Two small wheels under each foot of a toy robot share one driven shaft, which turns at about 140 rpm in plain 2.65 mm bores that end 10.5 mm either side of the middle. From the middle, a moulded gear with a 2.45 mm bore occupies 3.6 to 6.55 mm on one side, and the casing's thrust face lies at 0.75 mm on that side; the wheels have 1.95 mm bores, are 5 mm wide, and their inner faces must stand 11 mm out. The gear delivers up to 74 mN·m, which one wheel may have to take alone, the robot weighs about 4 N, and 200,000 shafts are needed a year.

Three hubs must each end up in the right place without a gauge, so the shaft itself has a stop for each. A 3.6 mm collar from 0.9 to 3.6 mm locates the gear, and its other face runs 0.15 mm from the casing. At 11 mm on both sides the shaft steps from 2.5 to 2 mm, and the wheels are pressed up to those shoulders.

The thinner ends also let the gear's 2.45 mm bore slide over them untouched, so it is pressed only over the last 7.4 mm to its collar. All three seats are knurled to carry torque in plastic.

At this volume the shaft is cropped from C10C wire and cold headed: the ends are reduced and the collar is upset, with no chips. If one wheel takes all 74 mN·m, the 2 mm end sees 16 × 74/(π × 2³) = 47 MPa in shear, which is low for this steel. The ends have 0.3 mm chamfers to start the presses. The shaft is 32 mm long, flush with the wheels.

The part in CadQuery (millimetres):

```python
"""Axle. Knurled under the gear and the wheels; the gear passes over the thinner end untouched."""

import cadquery as cq

WHEEL_X = 11
WHEEL_WIDTH = 5
AXLE_D = 2.5
AXLE_LENGTH = 2 * (WHEEL_X + WHEEL_WIDTH)
AXLE_CHAMFER = 0.3
AXLE_END_D, COLLAR_D, COLLAR_X = 2, 3.6, 0.9  # the wheels are pressed up to the axle's shoulders, the gear up to its collar
STEP = 2.4
SECOND_X = -1.2
AXLE_GEAR_X = SECOND_X + 2 * STEP

collar = cq.Workplane("XY", origin=(0, 0, COLLAR_X)).circle(COLLAR_D / 2).extrude(AXLE_GEAR_X - COLLAR_X)

axle = (
    cq.Workplane("XY")
    .cylinder(AXLE_LENGTH, AXLE_END_D / 2)
    .faces("<Z or >Z")
    .edges()
    .chamfer(AXLE_CHAMFER)
    .union(cq.Workplane("XY").cylinder(2 * WHEEL_X, AXLE_D / 2))
    .union(collar)
)

result = axle
```
